- Shows a pool vacuum's status lamp on the front of its outer shell. The lamp sits inside a clear, sealed capsule behind the shell.
- Datum: the shell's outer face, depth measured inward.
- Shell: 3 mm thick, with a round-ended slot 18.1 x 3.1 mm straight through it.
- Capsule: its clear wall stands 13 mm deep. During assembly the capsule slides in lengthwise after the window is fitted, and its flange passes 11 mm deep.
- No pressure difference: water stands on both sides of the shell.
- Must sit flush outside and never fall out forwards. Pool chemicals and sun.
- 50,000 a year.

Light has to cross 13 mm from the capsule to the shell's face, mostly through water, so the window is a light guide as well as a cover. I mould it in transparent PC, tinted blue.

The front is an 18 x 3 mm round-ended bar that fills the slot with 0.05 mm to spare all round and ends flush. Behind the wall a flange of 22 x 7 mm, 1.5 mm thick, gives 2 mm of bonding face on every side. The window goes in from behind, so it cannot fall out forwards.

A blade 12 mm long and 3 mm thick runs on to a depth of 9 mm. That stops 2 mm short of the passing flange and leaves about 4 mm of water before the capsule's wall. The mould parts at the flange, and the blade has 1° of draft.

The model, in CadQuery:

```python
"""Lamp window. Bonded in from behind; its blade carries the light from the capsule's clear wall."""

import cadquery as cq

DRAFT = 1
WALL = 3
LAMP = (18, 3)


def oval(size, start, end, draft=0):
    plane = cq.Plane(origin=(0, 0, start), xDir=(1, 0, 0), normal=(0, 0, end - start))
    return cq.Workplane(plane).slot2D(*size).extrude(abs(end - start), taper=draft)


window = (
    oval((LAMP[0] + 4, LAMP[1] + 4), -WALL - 0.1, -WALL - 1.6)
    .union(oval(LAMP, -WALL - 0.1, 0))
    .union(oval((LAMP[0] - 6, LAMP[1]), -WALL - 1.6, -9, DRAFT))
)

result = window
```
